At the nose of a quadcopter two posts, 800 a year in all, hold the top plate 34 mm above the base plate, face to face. An M3 screw enters each post by 7.5 mm from below and another by 5 mm from above, each tightened to about 1 kN, and a circle of 10 mm is free round the post's axis. Inboard of the posts, two upright camera cheeks of 3 mm laminate, 34.1 mm tall, are clamped between the same plates; their tabs sit in slots in both and keep the plates from sliding fore and aft. The craft vibrates and is sometimes landed on its nose.

Each screw presses only its own end of the post against a plate, and the cheeks take the sideways push of a landing, so a round bar of aluminium 6061-T6 is enough. It is turned to 34 mm within 0.05 mm, so that the cheeks stay taller and the plates grip them. At 6 mm diameter the metal round an M3 thread is about 21 mm², and 1 kN presses it to 47 MPa.

The bar is drilled through at 2.5 mm, which lets one drill serve both threads and leaves no blind bottom for chips. Each end is tapped 9 mm deep, so the longer screw stops on its head and never on the end of the thread. Chamfers of 0.3 mm on the outer rims keep their burrs off the plates. At a sharp thread mouth a burr from the tap could hold the post off the plate, so both mouths are countersunk to 3.4 mm before tapping. That leaves a ring of about 14 mm² on each end face, which 1 kN presses to 72 MPa; the alloy yields at about 275 MPa. Both ends are alike, so it can't be fitted upside down.

The part in FreeCAD (millimetres):

```python
"""Long standoff."""

import FreeCAD as App
import Part
from FreeCAD import Vector

M3_CORE = 2.5
LONG_STANDOFF = 34
STANDOFF_D, STANDOFF_THREAD, STANDOFF_CHAMFER = 6, 9, 0.3
STANDOFF_MOUTH = 3.4  # countersunk before tapping, so no burr stands on the end faces
length = LONG_STANDOFF

post = Part.makeCylinder(STANDOFF_D / 2, length)
rims = [e for e in post.Edges if isinstance(e.Curve, Part.Circle)]
post = post.makeChamfer(STANDOFF_CHAMFER, rims)
post = post.cut(Part.makeCylinder(M3_CORE / 2, length))
for z in (0, length - STANDOFF_THREAD):
    post = post.cut(Part.makeCylinder(3 / 2, STANDOFF_THREAD, Vector(0, 0, z)))
mouths = [
    e
    for e in post.Edges
    if isinstance(e.Curve, Part.Circle)
    and abs(e.Curve.Radius - 3 / 2) < 1e-6
    and min(abs(e.Curve.Center.z), abs(e.Curve.Center.z - length)) < 1e-6
]
post = post.makeChamfer((STANDOFF_MOUTH - 3) / 2, mouths)

result = post
Part.show(result)
```
